- Ties the two walls of a screw conveyor's trough at the top, near the end of each 2 m section. At one of the two places it also carries the screw's middle bearing.
- Trough: top flanges 450 mm wide overall, with a 9 mm hole on each side, reamed where the bearing hangs, 400 mm apart and 40 mm from the section's end. A 2 mm joint seal lies just beyond that end and must be covered.
- Bearing: hangs from a stem in the middle, its axis 265 mm below the flanges. The stem's M20 end comes up through the part; a 48 mm collar is drawn up from below.
- Load at a full-torque start: 4.6 kN across the trough and 2.6 kN down, both at the bearing's axis. The bearing must not shift.
- Dust must stay in at both places; a foam strip on one long side seals against the trough's cover.
- 240 a year; -10 to +40 °C.

The bearing hangs 265 mm below the bar, so bending decides the section. At a start the sideways force puts 4.6 kN x 265 / 400 = 3.05 kN on each bolt line, and the downward force adds 1.3 kN on one side. At the collar's edge, 176 mm from the bolt, that gives 4.35 kN x 176 mm / 3,375 mm³ = 227 N/mm².

S235 would be almost at yield, so the bar is S355, 90 x 15 mm. At 12 mm thick the stress would be 354 N/mm², at yield again.

It is laser-cut, 450 mm long to match the trough. The two 9 mm holes are drilled and reamed in a jig for fit bolts, so the bar cannot creep sideways. They stay free of paint.

The 90 mm width reaches 5 mm past the section's end and covers the joint seal. Both bars have the 22 mm middle hole, so one part serves both places; where no bearing hangs, the hole is plugged.

The model, in OpenSCAD:

```openscad
// Cross bar. Ties the walls at the far end of each section; the middle hole takes a hanger.

$fn = 96;

HEAVY_PLATE = 15;
CORNER_R = 3;
STEM_CLEARANCE_D = 22;
TROUGH_W = 450;  // over the top flanges
TOP_HOLE_X = 200;
BAR_W = 90;  // laps the gasket at the section's end
BAR_T = HEAVY_PLATE;
FITTED_D = 9;

module cross_bar_outline() {
    difference() {
        offset(r = CORNER_R)
            square([TROUGH_W - 2 * CORNER_R, BAR_W - 2 * CORNER_R], center = true);
        circle(d = STEM_CLEARANCE_D);
    }
}

linear_extrude(height = BAR_T)
    difference() {
        cross_bar_outline();
        for (x = [-TOP_HOLE_X, TOP_HOLE_X])
            translate([x, 0])
                circle(d = FITTED_D);
    }
```
